- Front leg of a dressing table, fixed beside its left-hand box, which it carries. One a year.
- Datum: the floor, and the leg's upright centreline seen from the side.
- Outer face: lies against the box's 18 mm side board from 365 to 728 mm up. The box's front is 24 mm ahead of the centreline.
- Inner face: takes the end of a front rail, 18 thick and 50 mm high, centred, with its lower edge at 536 mm. A drawer slide is screwed on at 660 mm, 12 mm each side of the centreline.
- Front face: carries a trim strip from 545 to 728 mm, with dowels at 610 and 700 mm.
- A 4 mm felt glide goes underneath.
- Loads: 430 N down; 75 N sideways at the foot, from any direction.
- Heated bedroom. The lower part is in full view.

I rout the leg from 36 mm spruce plank with the grain along it. Beside the box it is straight and 48 mm wide, to give the slide's screws and the rail room. Below, it tapers to about 35 mm at 170 mm up and widens to 42 mm at the foot, in straight runs joined by arcs of 500 and 1000 mm radius.

The 75 N push gives 27 N m at the box's lower edge, or just under 3 MPa across the thickness; the waist sees less. That is low even for knotty wood.

The rail enters a mortise 24 mm deep, which leaves 12 mm behind it and gives the glue long faces. Screws from the box side sit at 405, 500 and 636 mm, clear of the mortise and the slide, and go 27 mm deep. The long edges are rounded to 6 mm.

The model, in OpenSCAD:

```openscad
// Left front leg. Straight along the box, and below it tapered to a waist, with arcs between the straight runs.
//
// Drawn lying down: x runs forward from the centreline, y up from the floor, and z from the inner face to the box.

$fn = 96;
eps = 0.01;

BOARD = 18;                                  // edge-glued spruce
CASE_Z = 728;
LEG_T = 36;
LEG_W = 48;
LEG_EDGE_R = 6;
GLIDE = [40, 30, 4];
LEG_KNEE = 340;
LEG_KNEE_R = 500;
LEG_WAIST = 170;
LEG_WAIST_R = 1000;
LEG_FRONT = [20, 19];                        // each edge of a front leg, at the foot and at the waist
LEG_REAR = [-22, -15];
FRONT_RAIL_Z = 536;                          // on edge, and let into both legs
FRONT_RAIL_H = 50;
FRONT_RAIL_R = 5;
TENON = 24;
SLIDE_Z = 660;
SLIDE_WEB = 1.8;
FIT = 0.2;
DRILLS = [[3.5, 2.4], [4, 2.7]];             // screw, pilot hole
DOWEL = 8;
DOWEL_IN_FACE = 12;

FILLER_DOWELS = [610, 700];
LEG_SCREWS = [405, 500, 636];
SLIDE_LEG_SCREWS = [-12, 12];
ARC_STEPS = 16;

function heading(a, b) = atan2(b.y - a.y, b.x - a.x);
function inward(h) = [-sin(h), cos(h)];

// The rounded corner p between a and b, as points with their inward normals.
function arc(a, p, b, r) =
    let (h1 = heading(a, p),
         h2 = heading(p, b),
         R = sign(h2 - h1) * r,
         start = p - R * tan((h2 - h1) / 2) * [cos(h1), sin(h1)],
         centre = start + R * inward(h1))
    [for (i = [0:ARC_STEPS])
        let (n = inward(h1 + (h2 - h1) * i / ARC_STEPS))
        [centre - R * n, n]];

// One long edge from the foot up, on the +x side; the inset at either end stays in the end face.
function long_edge(at) =
    let (foot = [at[0], GLIDE.z],
         waist = [at[1], LEG_WAIST],
         knee = [LEG_W / 2, LEG_KNEE],
         top = [LEG_W / 2, CASE_Z])
    concat(
        [[foot, [-1 / sin(heading(foot, waist)), 0]]],
        arc(foot, waist, knee, LEG_WAIST_R),
        arc(waist, knee, top, LEG_KNEE_R),
        [[top, [-1, 0]]]
    );

// Its long edges are rounded.
module leg_blank() {
    front = long_edge(LEG_FRONT);
    back = long_edge(-LEG_REAR);
    steps = $fn / 4;

    // inset and height around the two rounded edges of one side
    rim = concat(
        [for (i = [0:steps]) let (t = 90 * i / steps)
            [LEG_EDGE_R * (1 - sin(t)), LEG_EDGE_R * (1 - cos(t))]],
        [for (i = [0:steps]) let (t = 90 * i / steps)
            [LEG_EDGE_R * (1 - cos(t)), LEG_T - LEG_EDGE_R * (1 - sin(t))]]
    );
    m = len(rim);
    n = 2 * m;
    last = len(front) - 1;

    points = [for (i = [0:last]) for (j = [0:n - 1])
        let (is_front = j < m,
             e = is_front ? front[i] : back[i],
             q = is_front ? rim[j] : rim[n - 1 - j],
             p = e[0] + q[0] * e[1])
        [is_front ? p.x : -p.x, p.y, q[1]]];

    sides = [for (i = [0:last - 1]) for (j = [0:n - 1])
        let (k = (j + 1) % n,
             a = i * n + j,
             b = i * n + k,
             c = (i + 1) * n + k,
             d = (i + 1) * n + j)
        each [[a, b, c], [a, c, d]]];

    polyhedron(
        points,
        concat(
            [[for (j = [n - 1:-1:0]) j]],
            sides,
            [[for (j = [0:n - 1]) last * n + j]]
        ),
        convexity = 4
    );
}

module rail_mortise() {
    translate([0, FRONT_RAIL_Z + FRONT_RAIL_H / 2, -eps])
        linear_extrude(TENON + eps)
            offset(r = FRONT_RAIL_R)
                square([BOARD + FIT - 2 * FRONT_RAIL_R,
                        FRONT_RAIL_H + FIT - 2 * FRONT_RAIL_R], center = true);
}

difference() {
    leg_blank();
    rail_mortise();

    // screws through the side of the box
    for (y = LEG_SCREWS)
        translate([0, y, LEG_T + BOARD - 45])
            cylinder(d = lookup(4, DRILLS), h = 45);

    // screws through the slide
    for (x = SLIDE_LEG_SCREWS)
        translate([x, SLIDE_Z, -SLIDE_WEB])
            cylinder(d = lookup(3.5, DRILLS), h = 25);

    // filler dowels
    for (y = FILLER_DOWELS)
        translate([LEG_W / 2 - DOWEL_IN_FACE - 1, y, LEG_T / 2])
            rotate([0, 90, 0])
                cylinder(d = DOWEL, h = DOWEL_IN_FACE + 1 + eps);
}
```
